Where a servo's lead leaves its case, something must guard the wires against the edge and hold them against a 5 N tug.

The lead is a flat ribbon of three wires, 3.15 × 1.05 mm. Measure from its centreline at the case's outer end face. The wall is 0.7 mm thick. Its notch is 4.6 mm wide and open from below during assembly; a second case part then closes it, leaving 2.6 mm of height, centred on the ribbon. Inside, a circuit board starts 1.06 mm behind the outer face, its top 2.3 mm below the centreline. A screw boss stands on either side of the notch, against the wall's inner face; the gap between the two is 4.6 mm. Outside, the airframe leaves a relief 7 mm wide and 3 mm deep.

The wires flex whenever a builder handles the lead. Damp air, 100,000 pieces a year.

Guarding and gripping both call for a soft part, so I mould it in TPE. The ribbon passes through a slot of its own size, 3.15 × 1.05 mm, which a slide in the mould forms.

The neck is 4.5 mm wide, to slide into the notch, and 3.0 mm high. Closing the case squeezes it by 0.4 mm, which presses it onto the wires. Whether that holds 5 N needs a test.

A flange on each side of the wall keeps the collar in place. The inner one is 4.0 mm high against the 2.6 mm gap, so it catches 0.7 mm above and below, yet stays 0.3 mm over the board. It is no wider than the neck, so it fits between the screw bosses with 0.05 mm to spare on each side. The outer flange, 6.2 × 4.2 mm, covers the opening that is left round the neck.

Outside, a nose tapers over 1.1 mm, so the wires bend less sharply. The collar stands 1.7 mm out, within the relief.

CAD program (build123d, mm):

```python
"""Collar. Its origin lies on the lead's axis, in the case's end face."""

from build123d import *

WALL = 0.7
WIRE_D = 1.05
COLLAR_W, COLLAR_H, COLLAR_T = 6.2, 4.2, 0.6
NOSE_L, NOSE_ROOT, NOSE_TIP = 1.1, (5.6, 3.6), (4.8, 2.4)
NECK_W, NECK_H, NECK_SQUEEZE = 4.5, 2.6, 0.4  # the cover squeezes the collar's neck onto the lead

groove = WALL + 0.05
with BuildPart() as part:
    for x, size in ((-COLLAR_T, NOSE_ROOT), (-COLLAR_T - NOSE_L, NOSE_TIP)):
        with BuildSketch(Plane.YZ.offset(x)):
            RectangleRounded(*size, 0.4)
    loft()
    with BuildSketch(Plane.YZ):
        RectangleRounded(COLLAR_W, COLLAR_H, 0.4)
    extrude(amount=-COLLAR_T)
    with BuildSketch(Plane.YZ):  # neck and inner flange
        Rectangle(NECK_W, NECK_H + NECK_SQUEEZE)
    extrude(amount=groove)
    with BuildSketch(Plane.YZ.offset(groove)):
        RectangleRounded(NECK_W, COLLAR_H - 0.2, 0.4)
    extrude(amount=COLLAR_T)
    with BuildSketch(Plane.YZ):
        SlotOverall(3 * WIRE_D, WIRE_D)
    extrude(amount=2, both=True, mode=Mode.SUBTRACT)

result = part.part
```
